- The chassis inside a 600 V switch box: it carries switch, fuse base and spring drive above the incoming cables, and is the earth point.
- Datum: box middle (x, z) and floor (y), mm. Mounting face: y 61.
- Box: painted steel, 251 wide inside, 348 long. Side screws ST4.8 at x ±128: y 50 on the +z side, y 70 on the other. The loaded pan is lowered in.
- Screws from below, ST4.8: x -98 and -40, z ±21; x 95, z ±21.
- Screws from above, ST4.8: x -118 and -10, z 112; x -145.2, z ±78.2; x 71.5, z 82. Earth lug: M5 at 85/82.
- Live line terminals: x -139 to -125, z within ±50.5. Keep 12.7 away; their cables come from below.
- Interlock lever: pivot at x -50, y 72; 18 wide, z 106 to 109, rocks 8° each way through the pan. Its pivot rivet has a 4 mm tail and seats on the pan's tab at z 110.7.
- Cable ties at x/z 10/0, -52/6, -5/32, -52/38, 25/50.
- 2,000 yearly.

One sheet has to hold the switch, the fuse base and the drive, and also conduct to earth. It is 1.5 mm DC01, laser cut and bent, and zinc plated rather than painted so that its screwed joints conduct. The box is painted, so plating alone does not bond the pan to it: the inside of the box's walls must be masked bare, 16 mm across, round each of the four side screws.

One side flange turns up and the other down, to meet the two heights of side screws. The pan is 250.6 mm wide in a 251 mm box, and that 0.4 mm lets it be lowered in fully built.

A notch 130.4 mm wide runs in from the line end to x -110. The cables are laid in through it rather than threaded. It also keeps the steel 65.2 - 50.5 = 14.7 mm from the terminals' sides and 15 mm from their screw tips.

The lever passes through a 28 x 30 mm window. The tab for its pivot is bent up from the window's own metal, so no bracket is added.

Holes of 3.8 mm take tapping screws directly, and 5.5 mm holes pass the screws driven from below. Ten 5 mm holes, in pairs, hold the ties.

The part in build123d (millimetres):

```python
"""Pan."""

from contextlib import contextmanager
from build123d import *

SHEET = 1.5
PILOT = 3.8
CLEAR5 = 5.5
SIDES = (-1, 1)
END_X = 175.5
SIDE_Z = 127
PAN_Y, PAN_X, PAN_PLAY, PAN_SCREW_X, PAN_SCREW_Y = 61, 164, 0.4, 128, {-1: 70, 1: 50}
HUB_X = -50
FRAME_Z = 95
LEVER_Y = 72
LEVER_Z = 106
POLE_PITCH = 42
BARRIERS = [k * POLE_PITCH for k in (-1.5, -0.5, 0.5, 1.5)]
BARRIER_T = 4.4
BASE_Z = BARRIERS[-1] + BARRIER_T / 2
LUG_FIXING = -13.5
EARTH_LUG = (85, 82)
CABLE_TIES = {"L2": [(10, 0), (-52, 6)], "L3": [(-5, 32), (-52, 38)], "PE": [(25, 50)]}  # they hold each wire up off the bare live contacts below the pan
CHUTE_X = (-141, -113)
BASE_X = CHUTE_X[0] - 4.2
SWITCH_SCREWS = [(x, z) for x in (-98, -40) for z in BARRIERS[1:3]]
LOAD_SCREWS = [(95, z) for z in BARRIERS[1:3]]
FRAME_SCREWS, GUARD_SCREWS = [(x, FRAME_Z + 17) for x in (-118, -10)], [(BASE_X, s * (BASE_Z + 13)) for s in SIDES]
X, Y, Z = Vector(1, 0, 0), Vector(0, 1, 0), Vector(0, 0, 1)
CUT = Mode.SUBTRACT


@contextmanager
def layer(axis, start=-300, end=300, mode=Mode.ADD, draft=0):
    """A sketch square to the axis, in (y, z), (x, z) or (x, y), extruded from start to end."""
    with BuildSketch() as sketch:
        yield
    plane = Plane.YZ if axis == X else Plane.XZ if axis == Y else Plane.XY
    extrude(Pos(axis * start) * (plane * sketch.sketch), abs(end - start), axis * (1 if end > start else -1), taper=draft, mode=mode)


def outline(*corners, mode=Mode.ADD):
    """A polygon of corners (u, v) or (u, v, radius)."""
    face = Face(Wire.make_polygon([c[:2] for c in corners]))
    for u, v, r in (c for c in corners if len(c) > 2 and c[2]):
        face = face.fillet_2d(r, [face.vertices().sort_by_distance((u, v, 0))[0]])
    add(face, mode=mode)


def rect(u0, u1, v0, v1, r=0, mode=Mode.ADD):
    outline((u0, v0, r), (u1, v0, r), (u1, v1, r), (u0, v1, r), mode=mode)


def discs(d, *centres, mode=Mode.ADD):
    with Locations(*centres):
        Circle(d / 2, mode=mode)


def strip(t, r, *path):
    """The section of sheet t thick along a middle line, bent to r inside, or to a corner's own third number."""
    ways = [(Vector(b[:2]) - Vector(a[:2])).normalized() for a, b in zip(path, path[1:])]
    faces = {1: [], -1: []}
    for corner, a, b in zip(path, ways[:1] + ways, ways + ways[-1:]):
        for side, row in faces.items():
            p = Vector(corner[:2]) + Z.cross(a + b) * (side * t / 2 / (1 + a.dot(b)))
            row.append((p.X, p.Y, 0 if a == b else (*corner, r)[2] + t * (a.cross(b).Z * side < 0)))
    outline(*faces[1], *faces[-1][::-1])


y, z, tab = PAN_Y - SHEET / 2, SIDE_Z - 1.5 * SHEET, LEVER_Z + 4.7 + SHEET / 2
with BuildPart() as pan:
    with layer(X, -PAN_X, PAN_X):
        strip(SHEET, SHEET, (PAN_SCREW_Y[-1] + 8, PAN_PLAY - z), (y, PAN_PLAY - z), (y, z), (PAN_SCREW_Y[1] - 8, z))
    with layer(Y, mode=CUT):
        rect(-END_X, -110, -BASE_Z, BASE_Z, 1)  # the line cables are laid in from this end
        rect(HUB_X - 14, HUB_X + 14, tab - 26, tab + 4, 1)
        discs(CLEAR5, *SWITCH_SCREWS, *LOAD_SCREWS, EARTH_LUG)
        discs(PILOT, *FRAME_SCREWS, *GUARD_SCREWS, (EARTH_LUG[0] + LUG_FIXING, EARTH_LUG[1]))
        discs(5, *((x, v + s * 6) for ties in CABLE_TIES.values() for x, v in ties for s in SIDES))
    with layer(X, HUB_X - 11, HUB_X + 11):  # tab for the interlock lever
        strip(SHEET, SHEET, (y, tab + 5), (y, tab), (LEVER_Y + 9, tab))
    with layer(Z, tab - 2, tab + 2, CUT):
        discs(4.1, (HUB_X, LEVER_Y))
    for s in SIDES:
        with layer(Z, s * (z - 2), s * SIDE_Z, CUT):
            discs(PILOT, *((e * PAN_SCREW_X, PAN_SCREW_Y[s]) for e in SIDES))

result = pan.part
```
